Ten countersunk screws and a dowel hold a robot's forearm to its joint, sunk all round in a visible band. Design the trim that hides them and can be taken off for service.

Datum: the forearm's end face, at its axis. The band is 84.8 mm across and 12 mm wide from that face; beyond it the forearm tapers down, and the trim can wait there while the screws are driven. The screws lie 7 mm from the face, every 36° from 0°. The forearm has two shallow 3 mm dimples at 278° and 310°, 6 mm from the face, to hold the trim in place.

The fixed elbow ends 1 mm before the face and is 88 mm across. A 3 mm gauge pin, laid across that gap at 90°, marks the joint's zero; your part needs its half of the seat, 1 mm deep and 3 mm long. It carries no load. Hands and sleeves brush past. 300 a year.

With no load to carry, this can be a thin plain ring. I turn it from aluminium tube: 89 mm outside, 85 mm inside and 12 mm wide, the full width of the band. The bore clears the band by 0.1 mm all round, so the ring slides up from the taper over the sunk screw heads. Outside it comes within half a millimetre of the elbow's radius, so nothing catches a sleeve there. At its other end a plain edge would stand 2.1 mm above the band, and a cuff can catch on that. So the outer edge there has a bevel 3 mm long and 1.5 mm deep, which ends 1.5 mm short of the set screws' threads. It leaves a step of 0.6 mm and 0.5 mm of wall, of which the bore's broken edge takes 0.3 mm at the very end.

Two M3 set screws, in threads right through the wall, reach into the forearm's dimples and stop the ring from turning or creeping. The 2 mm wall gives four turns of thread, enough for a trim. At 3 mm long, the screws end flush with the outside.

The groove for the gauge pin is 1 mm deep at 90° and leaves 1 mm of wall under it. The ring is painted blue.

The model, in CadQuery:

```python
"""Forearm ring. The forearm's end face lies at z = -210, and the band runs from there toward +z."""

import cadquery as cq

FOREARM = 400
GAP = 1  # between two links
EDGE = 0.3  # broken edges of turned pieces
NOSE_SEAM = 189  # from the elbow to the blue ring
RING_OUTSIDE, RING_BORE, RING_WIDTH = 89, 85, 12
RING_SET_SCREWS = 278, 310
RING_BEVEL = 3, 1.5  # length and depth, at the end toward the forearm's taper
RING_START = NOSE_SEAM + GAP - FOREARM
MARK, MARK_DEPTH, MARK_LENGTH = 3, 1, 3  # a groove on both sides of each seam, in which a gauge pin lies at the axis's zero

radius, bore, end = RING_OUTSIDE / 2, RING_BORE / 2, RING_START + RING_WIDTH
length, depth = RING_BEVEL

# The bevel is there so that no cuff catches on the ring's end.
ring = (
    cq.Workplane("XZ")
    .polyline([
        (bore + EDGE, RING_START),
        (radius - EDGE, RING_START),
        (radius, RING_START + EDGE),
        (radius, end - length),
        (radius - depth, end),
        (bore + EDGE, end),
        (bore, end - EDGE),
        (bore, RING_START + EDGE),
    ])
    .close()
    .revolve(360, (0, 0), (0, 1))
)

zero_groove = (
    cq.Workplane("XY", origin=(0, 0, RING_START - GAP))
    .center(0, radius - MARK_DEPTH + MARK / 2)
    .circle(MARK / 2)
    .extrude(GAP + MARK_LENGTH)
)
ring = ring.cut(zero_groove)

set_screw = cq.Workplane("YZ", origin=(0, 0, RING_START + RING_WIDTH / 2)).circle(3 / 2).extrude(radius + 1)
for angle in RING_SET_SCREWS:
    ring = ring.cut(set_screw.rotate((0, 0, 0), (0, 0, 1), angle))

result = ring
```
